Your part holds a ball bearing, 8 x 22 x 7 mm, in its stainless holder at the bottom of a vacuum pump. Measure from the holder's open lower end. The bore is threaded M24 x 1 up to 3.5 mm, followed by a thread relief, and the bearing's lower face lies at 4.5 mm. Press only on the outer ring, outside 19 mm diameter.

A nut 12.4 mm across spins in the middle at 54,000 rpm. A fixed stop sits just below the holder's end, so nothing may stand proud of it. The rotor pushes the bearing down onto your part with about 80 N, steadily, for years. No lubricant is allowed on the thread; vacuum-grade thread lock is, and your part goes in with it. Service people take it out from below with a hand tool to change the bearing. 3,000 a year.

The holder's thread makes this a threaded ring: M24 x 1 outside and 4 mm high. Seated against the bearing, it ends 0.5 mm inside the holder, clear of the stop, with 3 mm of thread engaged. That is ample for 80 N. Vacuum-grade thread lock keeps the ring from working loose.

The 19 mm bore leaves a land on the outer ring only and stands 3.3 mm clear of the spinning nut. I turn it from 7075-T6, because a stainless ring in a stainless thread tends to seize without grease, and this one has to come out again after years in vacuum.

A slot 3 mm wide and 1.5 mm deep runs straight across the lower face. It cuts both sides of the ring, so a flat blade with a gap for the 12.4 mm nut turns it. The slot leaves 2.5 mm of full ring above it to press evenly on the bearing.

The model, in FreeCAD:

```python
"""Bearing retainer. z = 0 is its lower, slotted face, 0.5 mm inside the holder's end; z points up to the bearing."""

import FreeCAD as App
import Part
from FreeCAD import Vector

RETAINER_R = 12
RETAINER_H, RETAINER_SLOT = 4, (3, 1.5)


def make_ring(r0, r1, h):
    return Part.makeCylinder(r1, h).cut(Part.makeCylinder(r0, h))


ring = make_ring(9.5, RETAINER_R, RETAINER_H)
slot = Part.makeBox(
    3 * RETAINER_R,
    *RETAINER_SLOT,
    Vector(-1.5 * RETAINER_R, -RETAINER_SLOT[0] / 2, 0),
)

result = ring.cut(slot)
Part.show(result)
```
